- Function: a pivot on each side of a jack's hydraulic block, on which the block rocks about 12° in the frame rails.
- Datum: the block's side face, outward positive. The rail runs from 1 to 7 mm and has a 22 mm bore.
- The block has a matching round recess, 22 mm across and 6 mm deep, with an M8 thread in its floor.
- The bush must go in from outside, after the block is in place between the rails, and keep the rail from sliding off.
- Radial load: 9.5 kN at relief pressure.
- Greased, near the floor.
- 4,000 a year.

An M8 bolt alone shouldn't carry 9.5 kN sideways, so the bush takes that load directly into the recess and the bolt only clamps it. The body is 21.9 mm in diameter and 13.5 mm long: 6 mm in the recess, 1 mm across the gap, 6 mm in the rail and 0.5 mm of play. The bolt can then be tightened fully while the rail stays free to turn.

A flange, 28 mm across and 4 mm thick, holds the rail. The 9 mm hole clears the bolt.

Shear across the gap is 9,500 / 313 = 30 MPa, and pressure on the 6 mm rail about 72 MPa. C45 suits both. The bush is turned and parted off the bar in one go, with a 0.5 mm chamfer to start it in the bores, and zinc plated.

The part in CadQuery (millimetres):

```python
"""Unit bush. Z = 0 is its inner end, on the recess floor, 6 mm inside the block's side face; +Z points outward."""

import cadquery as cq

FIT = 0.1
SIDE_PLAY = 0.5
THIN = 6
RAIL_Y = 59
BLOCK_Y = 58
BUSH_D = 22
BUSH_IN = 6
BUSH_FLANGE = (28, 4)
BUSH_HOLE = 9

BUSH_L = RAIL_Y + THIN + SIDE_PLAY - BLOCK_Y + BUSH_IN

bush = (
    cq.Workplane("XY")
    .circle((BUSH_D - FIT) / 2)
    .extrude(BUSH_L)
    .faces("<Z")
    .edges()
    .chamfer(0.5)
    .faces(">Z")
    .workplane()
    .circle(BUSH_FLANGE[0] / 2)
    .extrude(BUSH_FLANGE[1])
    .faces(">Z")
    .workplane()
    .hole(BUSH_HOLE)
)

result = bush
```
